Gloved users of a bench syringe pump need a knob on each side of the syringe block to lock a sliding steel retainer, 1,600 knobs a year, tightened to at most 0.8 N m and wiped with 70% ethanol. Each knob carries an M4 × 20 hexagon bolt (head 7 mm across flats, 2.8 mm high) and bears on a tab 12 mm high and 2.5 mm thick, which lies flush with the block's side in a 12.4 mm high recess and has a 4.5 mm slot; behind the tab is a 0.25 mm gap, then a thread 8.5 mm deep. The tab must not slip under 193 N along its slot, and the knob's axis is 21 mm above the deck.

The knob must press on the tab and not on the block around it. Its hub is therefore 10.8 mm across at the bearing face, inside the tab's 12 mm. With friction of 0.15 on both sides of the tab, holding 193 N takes 193 / 0.3 = 643 N of clamping. For each newton of it, the same friction takes about 0.42 N mm in the thread and, as the hub rubs some 4.3 mm from the axis, 0.15 × 4.3 = 0.64 N mm under the hub. That makes 643 × 1.06 = 680 N mm on the knob, within the 0.8 N m allowed.

Three lobes reach out 13.8 mm, which gives a glove something to push against and leaves 7 mm above the deck. The hub holds them 8 mm off the block for fingertips.

Glass-filled nylon is moulded round the bolt, whose hexagon head can't turn in it. The head sits 11 mm up, so 9 mm of bolt stands out: with the tab pressed home, 2.5 mm passes through it and 6.5 mm is in the thread. The lobes are cored from behind to 1.8 mm walls, because solid ones would sink and cool slowly. About 1° of draft frees the part from the tool.

The part in CadQuery (millimetres):

```python
"""Lobed knob. Moulded over a hexagon bolt, and cored from behind; the hub bears at z = 0."""

import math

import cadquery as cq

LOBE_R, LOBE_WAIST, LOBE_FLANK, LOBE_H, LOBE_HUB_D, LOBE_HUB_H, LOBE_WALL, BOLT_IN, BOLT_L = 13.8, 9, 36, 8, 11, 8, 1.8, 11, 20


def hex_bolt():
    head = cq.Workplane("XY").polygon(6, 7 / math.cos(math.pi / 6)).extrude(2.8)
    return head.union(cq.Workplane("XY").circle(2).extrude(-BOLT_L))


bolt = hex_bolt().translate((0, 0, BOLT_IN))

outline = (
    cq.Sketch()
    .circle(LOBE_R)
    .parray(LOBE_WAIST + LOBE_FLANK, 60, 360, 3)
    .circle(LOBE_FLANK, mode="s")
    .reset()
    .clean()
    .vertices()
    .fillet(3)
    .reset()
)
inset = cq.Sketch().face(outline.wires().val().offset2D(-LOBE_WALL)[0])
outline.reset()

core = (
    cq.Workplane("XY", origin=(0, 0, LOBE_HUB_H))
    .placeSketch(inset)
    .extrude(LOBE_H - LOBE_WALL, taper=1)
)
hub = cq.Workplane(
    obj=cq.Solid.makeCone(LOBE_HUB_D / 2 - 0.1, LOBE_HUB_D / 2 + 0.2, LOBE_HUB_H + LOBE_H - LOBE_WALL)
)

knob = (
    cq.Workplane("XY", origin=(0, 0, LOBE_HUB_H))
    .placeSketch(outline)
    .extrude(LOBE_H, taper=1)
    .faces(">Z")
    .edges()
    .fillet(1.5)
    .cut(core)
    .union(hub)
)
knob = knob.faces("|Z").faces(">Z[-2]").edges().fillet(0.5).cut(bolt)

result = knob
```
